This sleeve links one code dial to the shackle of a lockbox; four are stacked end to end at 9.2 mm pitch, 400,000 a year. Heights are from its lower end.

It turns in 12 mm cradles. The dial round it has a bore of 11.9 mm and ten recesses, 2.1 mm wide, out to radius 7.1, between heights 2.3 and 4.6. A 6 mm leg runs through the middle with a tooth 2 mm wide and 2.2 mm tall, out to radius 4.5. Shut, the tooth's top is at 5.9; lifted 6 mm, its underside is at 9.7. The tooth may pass at one digit only. At any other, the sleeve may have to hold 1 kN.

To change the code, the reversed tooth pushes the sleeve down 2.6 mm. It must leave the dial and be held by a slot on one side of the cradle, again at one digit only.

The part is a small stepped tube with fine detail, so I die cast it in zinc along its axis and tumble it. It runs uncoated.

An inner ring fills the top 3.1 mm, with a 6.3 mm bore and one gap 2.6 mm wide. Its underside is at 6.1, so the shut tooth has 0.2 mm of play; lifted, the tooth clears the top by 0.5 mm. Below the ring the bore opens to 9.6 mm, where the tooth turns freely. A wrong ring bears 1 kN on about 2 mm², some 500 MPa. It will dent, and that I accept for a forced lock.

Outside, 11.8 mm diameter, stand two lugs from 2.4 to 4.2. Dropped 2.6 mm, they are clear of the dial. They are 144° apart, four digits, so both always meet recesses, yet fit the cradle's slot one way round. Opposite lugs could not both enter a slot on one side. Their tops are chamfered to find the recesses again.

CAD program (OpenSCAD, mm):

```openscad
// Sleeve. Clutch sleeve: two lugs, four digits apart, mesh with the dial, and a tooth passes its inner ring only at the gap.

$fn = 96;

DRAFT = 2;
PLAY = 0.3;
BAR = 6;
LIFT = 6;
LOCK_PLAY = 0.2;
RESET_IDLE = 0.5;
TOOTH_L = 2.2;
DIGITS = 10;
PITCH = 9.2;
SLEEVE_D = 11.8;
SLEEVE_BORE = 9.6;
SLEEVE_DRAFT = 1;
BORE_DRAFT = 1.5;
TOP_CHAMFER = 0.2;
GAP_W = 2.6;
LUG_R = 6.9;
LUG_W = 1.8;
LUG_L = 1.8;
LUG_Y = 2.4;
LUG_LEAD = 0.6;
DIE_STEP = 0.1;  // keeps the dies' mismatch off the running faces
DIGIT = 360 / DIGITS;
RING_L = LIFT - TOOTH_L - LOCK_PLAY - RESET_IDLE;
ring = PITCH - RING_L;
eps = 0.01;

// Cylinder from height z along z. It narrows by the angle, or widens if that is negative.
module drafted_cylinder(d, z, length, angle) {
    end_r = d / 2 - abs(length) * tan(angle);
    translate([0, 0, min(z, z + length)])
        cylinder(
            h = abs(length),
            r1 = length > 0 ? d / 2 : end_r,
            r2 = length > 0 ? end_r : d / 2
        );
}

module body() {
    bottom_r = (SLEEVE_D - DIE_STEP) / 2 - LUG_Y * tan(SLEEVE_DRAFT);
    top_r = SLEEVE_D / 2 - (PITCH - LUG_Y) * tan(SLEEVE_DRAFT);
    rotate_extrude()
        polygon([
            [0, 0],
            [bottom_r, 0],
            [(SLEEVE_D - DIE_STEP) / 2, LUG_Y],
            [SLEEVE_D / 2, LUG_Y],
            [top_r + TOP_CHAMFER * tan(SLEEVE_DRAFT), PITCH - TOP_CHAMFER],
            [top_r - TOP_CHAMFER, PITCH],
            [0, PITCH]
        ]);
}

module lug_profile() {
    top = LUG_W / 2 - LUG_L * tan(DRAFT);
    lead_x = top + LUG_LEAD * sin(DRAFT);
    lead_y = LUG_L - LUG_LEAD * cos(DRAFT);
    // their pointed tops find the dial's recesses
    polygon([
        [-LUG_W / 2, 0],
        [LUG_W / 2, 0],
        [lead_x, lead_y],
        [top - LUG_LEAD, LUG_L],
        [-top + LUG_LEAD, LUG_L],
        [-lead_x, lead_y]
    ]);
}

module lug() {
    translate([0, 0, LUG_Y])
        rotate([90, 0, 90])
            linear_extrude(LUG_R)
                lug_profile();
}

module gap() {
    gap_top_w = GAP_W + 2 * RING_L * tan(BORE_DRAFT);
    intersection() {
        rotate([0, 0, DIGIT / 2])
            rotate([90, 0, 0])
                translate([0, 0, -SLEEVE_BORE])
                    linear_extrude(SLEEVE_BORE)
                        polygon([
                            [-GAP_W / 2, ring - eps],
                            [GAP_W / 2, ring - eps],
                            [gap_top_w / 2, PITCH + eps],
                            [-gap_top_w / 2, PITCH + eps]
                        ]);
        drafted_cylinder(SLEEVE_BORE, ring - eps, RING_L + 2 * eps, -BORE_DRAFT);
    }
}

module sleeve() {
    difference() {
        union() {
            body();
            for (angle = [0, -4 * DIGIT])
                rotate([0, 0, angle])
                    lug();
        }
        drafted_cylinder(SLEEVE_BORE, ring, -ring - eps, -BORE_DRAFT);
        drafted_cylinder(BAR + PLAY, ring - eps, RING_L + 2 * eps, -BORE_DRAFT);
        gap();
    }
}

sleeve();
```
